This part ties one folding arm of a cargo drone to its centre frame. Datum: the arm's axis, at the part's outer face; distances run inward.

- The arm ends in a round spigot, 31.97 mm across, that enters 54 mm. At 31 mm it has an M5 thread in each side and a 6 mm dowel hole above and below. Cables leave through its 22 mm bore.
- Frame plates lie 30 mm above and below the axis. Four M5 bolts pass through both, at 12 and 50 mm, 20 mm to either side. The plates share the dowels at 31 mm.
- The lower plate has a countersunk M4 hole at 47 mm, to hold the arm until the bolts go in.

The rotors push up with 510 N, 558 mm outside the face. Room: 56 mm wide, 65 mm long. Outdoor use. We need 240 a year.

The moment at the face is 510 x 0.558 = 285 N m, and the spigot must pass it to two plates. A plain block of 6061, sawn from bar, faced and bored, does this: 58 long, 50 wide and 60 high, so that it fills the gap between the plates.

The bore is 32 mm. Over its length the spigot presses with about 6 x 298,000 / (32 x 53²) = 20 MPa at the ends, low for this alloy. At 54 mm the bore steps down to 25 mm, which stops the spigot and still passes the cables. A 1 mm chamfer leads it in.

The dowel holes are 5.98 mm, a press fit, so the pins stay in the block and locate spigot and plates. Side holes of 5.5 mm clear the spigot's screws. The M4 thread is 10 mm deep, and its drilled hole stops short of the bore. The tightest place is the 1.25 mm wall between bolt hole and bore; the bolts only pass through there.

CAD program (build123d, mm):

```python
"""Root block."""

from build123d import *

def face(at, out):
    """A place on a face, with its z pointing out of the metal."""
    return Location(Plane(origin=at, z_dir=out))


UP, DOWN = (0, 0, 1), (0, 0, -1)
PITCH = {3: 0.5, 4: 0.7, 5: 0.8, 6: 1.0, 12: 1.0}  # M12 is the fine thread of panel fittings
TAP_DRILL = {3: 2.5, 4: 3.3, 5: 4.2, 6: 5.0, 12: 11.0}
CLEAR = {3: 3.4, 4: 4.5, 5: 5.5, 6: 6.6, 12: 12.5}
RUN_OUT = 3  # pitches of drilled hole under a blind thread
PLATE_GAP = 60
BLOCK_L, BLOCK_W, BLOCK_BORE, BLOCK_CHAMFER, BLOCK_SCREW_X = 58, 50, 32, 1, -31
BLOCK_BOLTS = [(x, y) for x in (-12, -50) for y in (-20, 20)]
BLOCK_SCREWS = [face((BLOCK_SCREW_X, s * BLOCK_W / 2, 0), (0, s, 0)) for s in (-1, 1)]
DOWEL_SEAT = 5.98
TACK_X = -47
TACK_THREAD = 10
SHANK_L = 54
BLOCK_WAY_D = 25


def outline(points, plane=Plane.XY, corner=0):
    with BuildSketch(plane) as sketch:
        with BuildLine():
            Polyline(*points, close=True)
        make_face()
        if corner:
            fillet(sketch.vertices(), corner)
    return sketch.sketch


def box(xs, ys, zs, mode=Mode.ADD):
    with Locations((min(xs), min(ys), min(zs))):
        Box(abs(xs[1] - xs[0]), abs(ys[1] - ys[0]), abs(zs[1] - zs[0]), align=Align.MIN, mode=mode)


def both(size):
    return -size / 2, size / 2


def drill(places, d, depth, above=0):
    with Locations(*(p * Pos(0, 0, above) for p in places)):
        Cylinder(d / 2, depth + above, align=(Align.CENTER, Align.CENTER, Align.MAX), mode=Mode.SUBTRACT)


def tap_blind(places, size, depth):
    drill(places, size, depth)
    drill(places, TAP_DRILL[size], depth + RUN_OUT * PITCH[size])


def on(points, z, out=UP):
    return [face((p[0], p[1], z), out) for p in points]


def about_x(profile, mode=Mode.ADD):
    revolve(outline([(x, r) for r, x in profile]), Axis.X, mode=mode)


def above_and_below(x, z):
    return on([(x, 0)], z) + on([(x, 0)], -z, DOWN)


BLOCK_DOWELS, BLOCK_TACK = above_and_below(BLOCK_SCREW_X, PLATE_GAP / 2), on([(TACK_X, 0)], -PLATE_GAP / 2, DOWN)

with BuildPart() as part:
    box((-BLOCK_L, 0), both(BLOCK_W), both(PLATE_GAP))
    about_x([(0, -BLOCK_L), (BLOCK_WAY_D / 2, -BLOCK_L), (BLOCK_WAY_D / 2, -SHANK_L), (BLOCK_BORE / 2, -SHANK_L), (BLOCK_BORE / 2, -BLOCK_CHAMFER),
             (BLOCK_BORE / 2 + BLOCK_CHAMFER, 0), (0, 0)], Mode.SUBTRACT)
    drill(on(BLOCK_BOLTS, PLATE_GAP / 2), CLEAR[5], PLATE_GAP)
    drill(BLOCK_SCREWS, CLEAR[5], BLOCK_W / 2)
    drill(BLOCK_DOWELS, DOWEL_SEAT, PLATE_GAP / 2)
    tap_blind(BLOCK_TACK, 4, TACK_THREAD)

result = part.part
```
